A fan draws room air through a furnace's rear wall to cool its magnetron. This housing leads air from wall to impeller and carries the fan. In mm from the fan's axis (x toward the cavity, z up) and from the wall's outer face:

- The wall is 0.76 thick. Its air holes lie within x -44 to 52, z -50 to 59.
- It has openings 11.4 x 9.4 at x -29.2 and 44.8, z -63, and a hole for a 4.2 screw at x 29.8, z 78.5.
- The impeller is 106 across; its blades lie 22 to 39 deep.
- At depth 44 a motor bracket (screws at z ±62) and an outlet duct (x ±51, z ±51) are screwed on with 4.2 tapping screws. Motor, bracket and impeller weigh 0.5 kg, centred 62 deep.
- A mains filter board lies at z 72.5, 12 to 64 deep, with 2.9 tapping screws at x -46.2 and 29.8, depth 38.
- Room: x -61 to 63, z down to -68. From x 54.8 a 0.76 lip lies on the wall.
- Flame-retardant; 200 yearly.

Grille, fan, duct and filter board all meet here, so one piece should hold them in line. Bosses, posts and a round throat in a box would need a costly mould, which 200 a year can't repay. I print it in flame-retardant ABS, flat inner end down.

The box is 114 x 135 with walls of 2 and takes in all the air holes. In its inner end sits a throat of 109 bore, 1.5 from the blades all round. It is 22 deep, so it surrounds their tips and little air slips back.

Six bosses, 12 long, take the screws of bracket and duct. The box is higher than wide because two of them stand above and below the throat. Two posts on top carry the filter board.

Two pegs stand in the wall's lower openings, and one screw holds the top. The fan's weight pulls that screw with only 0.5 x 9.81 x 62 / 141 = 2.2 N. A step 0.96 deep clears the lip on the wall.

The part in CadQuery (millimetres):

```python
"""Fan shroud. Duct from the grille to the impeller. The origin is on the fan's axis in the inner end; y points up and z to the rear wall.
Places marked x, z count from the furnace's middle and the bench; spot() takes them to the fan's axis."""

import cadquery as cq

PAIR = (-1, 1)
T_SKIN = 0.76
PILOT = 3.2
PILOT_S = 2.2
TUBE_X = 47
CAVITY_W = 360
CAVITY_FLANGE = 10
BAY_X = TUBE_X - CAVITY_W / 2 - T_SKIN  # the cavity wall's face toward the electrics
GUIDE_L = 90
ANTENNA_GAP = 26
MAGNETRON_X = BAY_X - GUIDE_L + ANTENNA_GAP
FAN_X = MAGNETRON_X
FAN_Z = 142.5
IMPELLER_D = 106
SHROUD_W, SHROUD_Z0, SHROUD_Z1, SHROUD_Y = 114, 75, 210, 44
SHROUD_WALL, SHROUD_R, THROAT_D, THROAT_WALL, THROAT_L = 2, 3, IMPELLER_D + 3, 1.5, 22
SHROUD_BOSS, SHROUD_BOSS_L, FILTER_POST_W, FILTER_POST_L = 10, 12, 8, 11
SHROUD_PEGS = [(-227, 79.5), (-153, 79.5)]  # x, z
PEG_W, PEG_H, PEG_OUT = 11, 9, 4
SHROUD_SCREW = (-168, 221)  # x, z
BRIDGE_PITCH = 124
DUCT_SCREWS = [(u * 51, v * 51) for v in PAIR for u in PAIR]  # from the fan's axis
FILTER = (-206, 38)
FILTER_HOLES = 76
FILTER_LIFT = 5


def spot(x, z, h=0):
    return (x - FAN_X, z - FAN_Z, h)


def pad(w, h, r, length, *places):
    """A rounded rectangle, extruded from each place."""
    return cq.Workplane("XY").pushPoints(places).rect(w, h).extrude(length).edges("|Z").fillet(r)


def boss(d, length, *places):
    return cq.Workplane("XY").pushPoints(places).circle(d / 2).extrude(length)


depth, wall = SHROUD_Y - T_SKIN, SHROUD_WALL
middle, height = (SHROUD_Z0 + SHROUD_Z1) / 2, SHROUD_Z1 - SHROUD_Z0
bosses = [(0, s * BRIDGE_PITCH / 2) for s in PAIR] + DUCT_SCREWS
ear = SHROUD_SCREW[1] + SHROUD_BOSS / 2 - SHROUD_Z1 + wall
posts = cq.Workplane(
    "XZ",
    origin=(FILTER[0] - FAN_X, SHROUD_Z1 + FILTER_LIFT - FILTER_POST_L - FAN_Z, SHROUD_Y - FILTER[1]),
).pushPoints([(s * FILTER_HOLES / 2, 0) for s in PAIR])

shroud = (
    pad(SHROUD_W, height, SHROUD_R, depth, spot(FAN_X, middle))
    .cut(pad(SHROUD_W - 2 * wall, height - 2 * wall, SHROUD_R - wall, depth, spot(FAN_X, middle, wall)))
    .union(boss(THROAT_D + 2 * THROAT_WALL, THROAT_L, (0, 0)))
    .cut(boss(THROAT_D, THROAT_L, (0, 0)))
    .union(pad(PEG_W, PEG_H, 2, SHROUD_Y + PEG_OUT, *[spot(*p) for p in SHROUD_PEGS]))
    .union(
        pad(
            SHROUD_BOSS, ear, SHROUD_R, SHROUD_BOSS,
            spot(SHROUD_SCREW[0], SHROUD_Z1 - wall + ear / 2, depth - SHROUD_BOSS),
        )
    )
    .cut(boss(PILOT, SHROUD_BOSS, spot(*SHROUD_SCREW, depth - SHROUD_BOSS)))
    .union(boss(SHROUD_BOSS, SHROUD_BOSS_L, *bosses))
    .cut(boss(PILOT, SHROUD_BOSS_L, *bosses))
    .union(
        posts.rect(FILTER_POST_W, 2 * (SHROUD_Y - FILTER[1]))
        .extrude(-FILTER_POST_L)
        .edges("|Y")
        .fillet(1)
    )
    .cut(posts.circle(PILOT_S / 2).extrude(-FILTER_POST_L))
)

# Step over the cavity's welding flange
step_x = BAY_X - CAVITY_FLANGE - FAN_X
step = cq.Workplane("XY", origin=(step_x, 0, depth - T_SKIN - 0.2)).box(
    SHROUD_W - step_x, 2 * height, T_SKIN + 0.2, centered=(False, True, False)
)

result = shroud.cut(step)
```
